The open top of a hovering test vehicle is edged by a level octagonal ring: a thin metal sheet above, 10.2 mm of rigid foam below it, and this piece closing the foam's underside. Measured from the vehicle's upright axis at that level, the side panels' inner faces stand at 432 mm, and a safety rope sweeps out to 340 mm. Eight clips tie the ring to the panels; each has a level foot, 24 mm wide, bonded to this piece at the middle of a side, from 414 to 430 mm. The ring sees handling loads only, indoors, and one piece is needed a year.

The foam needs a second face to become a stiff ring, and the clips need metal to bond to. Neither asks for thickness, so I use 0.3 mm 7075 aluminium, laser-cut flat and painted outside the bond faces. The piece weighs about 93 g.

The outside is an octagon with its flats 430 mm from the axis. That covers the clips' feet to their outer end and still leaves 2 mm to the panels.

The hole is round, 800 mm across. It stays 60 mm outside the rope's sweep and leaves a band 30 mm wide at the middle of each side, where the 16 mm feet sit. There are no screw holes, since every joint here is bonded.

The part in FreeCAD (millimetres):

```python
"""Crown skin."""

import math
import FreeCAD as App
import Part
from FreeCAD import Vector

CROWN_APOTHEM = 440
PANEL, SKIN = 11, 0.3
CROWN_HOLE = 800
sin, cos = (lambda a, f=f: f(math.radians(a)) for f in (math.sin, math.cos))
HALF = 22.5


def octagon(apothem, turn=HALF):
    return [Vector(apothem / cos(HALF) * cos(turn + 45 * k), apothem / cos(HALF) * sin(turn + 45 * k), 0) for k in range(8)]


thickness = SKIN

points = octagon(CROWN_APOTHEM - PANEL + 1)
outline = Part.Face(Part.makePolygon(points + points[:1]))
part = outline.extrude(Vector(0, 0, thickness))
result = part.cut(Part.makeCylinder(CROWN_HOLE / 2, thickness))

Part.show(result)
```
